This shaft carries the spinning bell of a drone motor in two 6001 bearings (12 mm bore, 8 mm wide) and centres the propeller hub. With z = 0 at the underside of the lower bearing, the bearings occupy 0 to 8 and 24 to 32 mm; the bell has a 12.00 mm bore from 32.8 to 41.5, and the hub sits on top of the bell with a 16.03 mm bore 5 mm deep. Thrust of 147 N lifts the bell and a spring adds 23 N, all of which the shaft must pass to the lower inner ring through a 0.5 mm shim beneath it; torque goes directly from bell to hub. There is 18 mm of free space below, the motor is washed daily, and the yearly need is 12,000.

Stainless 303 resists the washing and turns freely, and all diameters are cut in one setting so that they run true to each other.

The bearing length is 11.98 mm, which slides through the inner rings by hand; retaining compound must then fill the 0.02 mm and set under the spring's preload, or the rings creep on the shaft and wear it. Above it the shaft grows to 12.04 mm, a 0.04 mm press in the bell.

The head is 15.98 mm across and 3 mm high. The lifted bell bears up against it, and its rim centres the hub. At the other end a groove for a standard 12 mm circlip, 11.5 mm across and 1.1 mm wide, starts 0.5 mm below the bearing to leave room for the shim. Its shoulder has 8.9 mm² of area, so 170 N gives 19 MPa. Another 2.9 mm of shaft follows the groove and backs it up. The overall length is 49 mm.

CAD program (CadQuery, mm):

```python
"""Rotor shaft. The underside of the lower bearing, the brief's z = 0, lies at z = 1 here."""

import cadquery as cq

BELL_TOP = 42.5
SHAFT_D = 12
BEARING_W = 8
BEARING_Z = (1, 25)
SHAFT_HEAD = 16
JOURNAL_D = SHAFT_D - 0.02
PRELOAD_GAP = 0.8


def turned(profile):
    """A profile of (radius, station) revolved about Z."""
    return cq.Workplane("XZ").polyline(profile).close().revolve(360, (0, 0, 0), (0, 1, 0))


SEAT_TOP = BEARING_Z[1] + BEARING_W
BOSS_LOW = SEAT_TOP + PRELOAD_GAP
SHIM_T = 0.5
CLIP_GROOVE_D = 11.5
CLIP_GROOVE_W = 1.1
SHAFT_END = -3.5
GROOVE_TOP = BEARING_Z[0] - SHIM_T
SHAFT_PROFILE = [
    (0, SHAFT_END),
    (SHAFT_D / 2 - 0.5, SHAFT_END),
    (JOURNAL_D / 2, SHAFT_END + 0.5),
    (JOURNAL_D / 2, GROOVE_TOP - CLIP_GROOVE_W),
    (CLIP_GROOVE_D / 2, GROOVE_TOP - CLIP_GROOVE_W),
    (CLIP_GROOVE_D / 2, GROOVE_TOP),
    (JOURNAL_D / 2, GROOVE_TOP),
    (JOURNAL_D / 2, BOSS_LOW),
    (SHAFT_D / 2 + 0.02, BOSS_LOW + 0.3),
    (SHAFT_D / 2 + 0.02, BELL_TOP),
    (SHAFT_HEAD / 2 - 0.01, BELL_TOP),
    (SHAFT_HEAD / 2 - 0.01, BELL_TOP + 2.5),
    (SHAFT_HEAD / 2 - 0.5, BELL_TOP + 3),
    (0, BELL_TOP + 3),
]

# Its head pilots the hub; the circlip in its groove takes the thrust
shaft = turned(SHAFT_PROFILE)

result = shaft
```
